This is the face by which a 60 mm shoulder drive is mounted in a robot's arm, and it also holds the output bearing and seal; it passes 54 N m from the gear to the arm. Behind the flat mounting face come a Ø39 seal from 0 to 2.5 mm, a crossed roller bearing of Ø46 from 3.5 to 11.5 mm, and the gear ring, whose Ø46 spigot must clamp the bearing's outer ring and whose flange lies at 31.5 mm with four Ø3 dowels standing 4 mm proud. On a 26.5 mm radius lie four M3 screws that run from the front through to the motor housing (from 0°), the dowels (from 22.5°) and the four M3 screws of the arm (from 45°); the drive slides into an Ø60 bore, works indoors, and is made 240 times a year.

Seal and bearing must run true to each other. Their bores widen toward the back, so a lathe cuts both in one chucking. The material is 7075, for its threads and thin walls.

The bearing seat is 45.99 mm, a light press, with a shoulder 1.5 mm wide. The cover ends at 31.35 mm, 0.15 mm short of the gear flange, so the long screws press the spigot on to the bearing.

Four dowels take 54 / (4 × 0.0265) = 509 N each, 44 MPa on the 3.85 mm of hole that they reach into. The arm's threads are 10 mm deep.

The long screws' heads have to lie below the mounting face. A round counterbore of 6.1 mm would leave a skin of 0.35 mm at the rim, so each is a notch that runs out through the side, 3.1 mm deep for a 3 mm head. The rim is Ø59.8, to slide into its bore.

CAD program (FreeCAD, mm):

```python
"""Shoulder front cover. z = 0 is the drive's output face, 2 mm in front of the mounting face; z runs toward the back."""

import math

import FreeCAD as App
import Part
from FreeCAD import Vector

SLIP = 0.2
SNUG = 0.008
REAM = 0.02
NIP = 0.15  # the gap that leaves a bearing's ring to take the pull of the screws
LEAD = 0.4  # lead-in chamfer
CLEARANCE = {2: 2.4, 2.5: 2.9, 3: 3.4, 4: 4.5, 5: 5.5, 6: 6.6}
HEAD = {2: 3.8, 2.5: 4.5, 3: 5.5, 4: 7, 5: 8.5, 6: 10}  # ISO 4762


def circle_of(r, count, start=0.0):
    """Points spaced evenly on a circle."""
    return [polar(r, start + k * 360 / count) for k in range(count)]


def polar(r, angle):
    return (r * math.cos(math.radians(angle)), r * math.sin(math.radians(angle)))


DOWEL_PROUD = 4

d = 60
seal = (2, 2.5)  # where it begins, width
face = 2  # the mounting face
ring_at = (33.5, 40)  # the reducer's flange, between front cover and housing
roller = (30, 46, 8)  # crossed roller bearing: bore, outside, width
dowel = (3, 22.5)  # the four pins of the reducer's flange: size, first angle
rim = (3, 26.5)  # cover screws: size, radius
front_screws = (4, 0)  # count, first angle
mount = (3, 26.5, 4, 45)  # tapped holes in the mounting face: size, radius, count, first angle

roller_at = sum(seal) + 1
flange_d = roller[0] + 3
seal_d = flange_d + 6
front_seat = face + rim[0] + 0.1  # where the heads of the front screws bear


def holes(d, points, a, b):
    """Cylinders along z from a to b."""
    return [Part.makeCylinder(d / 2, abs(b - a), Vector(x, y, min(a, b))) for x, y in points]


def notches(width):
    """Slots that run outward from each point of a bolt circle."""
    x, w, end = rim[1], width / 2, rim[1] * 1.3
    sides = Part.makePolygon([Vector(x, -w, face), Vector(end, -w, face), Vector(end, w, face), Vector(x, w, face)])
    arc = Part.Arc(Vector(x, w, face), Vector(x - w, 0, face), Vector(x, -w, face)).toShape()
    notch = Part.Face(Part.Wire(sides.Edges + [arc])).extrude(Vector(0, 0, front_seat - face))
    count, start = front_screws
    return [notch.rotated(Vector(0, 0, 0), Vector(0, 0, 1), start + k * 360 / count) for k in range(count)]


r, bore, m, back = (d - SLIP) / 2, (roller[1] - SNUG) / 2, rim[0], ring_at[0] - NIP

# (radius, level) corners, chamfers included
corners = [
    (r - LEAD, back), (r, back - LEAD),
    (r, face + LEAD), (r - LEAD, face),
    (seal_d / 2 + 0.3, seal[0]), (seal_d / 2, seal[0] + 0.3),
    (seal_d / 2, roller_at - 1), (bore - 1.5, roller_at - 1),
    (bore - 1.5, roller_at), (bore, roller_at),
    (bore, back - 0.3), (bore + 0.3, back),
]
section = Part.makePolygon([Vector(x, 0, z) for x, z in corners + corners[:1]])
part = Part.Face(section).revolve(Vector(0, 0, 0), Vector(0, 0, 1), 360)

part = part.cut(notches(HEAD[m] + 0.6))
part = part.cut(
    holes(CLEARANCE[m], circle_of(rim[1], *front_screws), face, back)
    + holes(mount[0], circle_of(*mount[1:]), face, min(back, face + 10))
    + holes(dowel[0] + REAM, circle_of(rim[1], 4, dowel[1]), back, back - DOWEL_PROUD - 1.5)
)

result = part.removeSplitter()
Part.show(result)
```
